- Guides a steel rack that slides up and down beside a pinion. Two guides share the work, 17 mm above and below the pinion's axis.
- Datum: x = 0, y = 0 on the valve's axis; the guide's mid-height is z = 0.
- Rack section: x -5.08 (tooth tips) to 5.5 (back), y ±6.
- It spans two sheet walls with inner faces at y -28 and y 14. Each has a hole for an M4 screw at x 10.5; the screws reach 9 and 8 mm inward.
- The pinion's 22 mm boss comes within 6 mm of the guide's mid-height.
- The teeth push the rack toward +x with 335 N. The stem's force acts 4.4 mm beside the teeth's, so the guides share this unevenly: one takes up to 290 N. Stroke 13.6 mm, slow.
- Greased once, then no service.
- 10,000 a year.

A slow steel slider with no service suits sintered bronze. Pressed along z, the window for the rack comes out of the tool finished; only the two M4 holes are drilled and tapped afterwards.

The load goes into the rack's back, so that side is the closest, with 0.05 mm of play. The flanks have 0.15 mm each and the tooth tips 0.25. At 290 N the pressure on 12 x 10 mm is 2.4 MPa.

The back is a 9 mm bar that runs from wall to wall and also sets their distance. Behind the window the section is 9.4 mm deep. Bending there is 290 x 28 x 14 / 42 = 2.7 N m, or about 18 MPa. The other three sides only close the window and are just under 3 mm thick. At 10 mm high the guide stays 1 mm clear of the pinion's boss. The threads are 11 mm deep, more than either screw uses.

The part in FreeCAD (millimetres):

```python
"""Rack guide."""

import FreeCAD as App
import Part
from FreeCAD import Vector

FRONT = -31
BACK = 14
SHEET = 3.04
SHAFT_X = -12
PINION = (1.27, 12, 0.45)
RACK_W = 12
RACK_BACK = 5.5
GUIDE_H = 10
GUIDE_WALL = 3
GUIDE_X = 10.5
GUIDE_TAP = 11
RACK_DATUM = SHAFT_X + PINION[0] * (PINION[1] / 2 + PINION[2])
RACK_TIP = RACK_DATUM - PINION[0]


def span(x0, x1, y0, y1):
    """A block by its sides."""
    return Part.makeBox(x1 - x0, y1 - y0, GUIDE_H, Vector(x0, y0, -GUIDE_H / 2))


tapped = True

guide = span(GUIDE_X - 4.5, GUIDE_X + 4.5, FRONT + SHEET, BACK)
guide = guide.fuse(
    span(RACK_TIP - GUIDE_WALL, GUIDE_X, -RACK_W / 2 - GUIDE_WALL, RACK_W / 2 + GUIDE_WALL)
).removeSplitter()
uprights = [e for e in guide.Edges if e.BoundBox.ZLength > GUIDE_H / 2]
guide = guide.makeFillet(1.5, uprights)
guide = guide.cut(
    span(RACK_TIP - 0.25, RACK_BACK + 0.05, -RACK_W / 2 - 0.15, RACK_W / 2 + 0.15)
)
if tapped:
    for y, inward in ((FRONT + SHEET, Vector(0, 1, 0)), (BACK, Vector(0, -1, 0))):
        mouth = Vector(GUIDE_X, y, 0)
        hole = Part.makeCylinder(1.65, GUIDE_TAP + 2, mouth, inward)
        bore = Part.makeCylinder(2, GUIDE_TAP, mouth, inward)
        guide = guide.cut(hole.fuse(bore))

result = guide.removeSplitter()
Part.show(result)
```
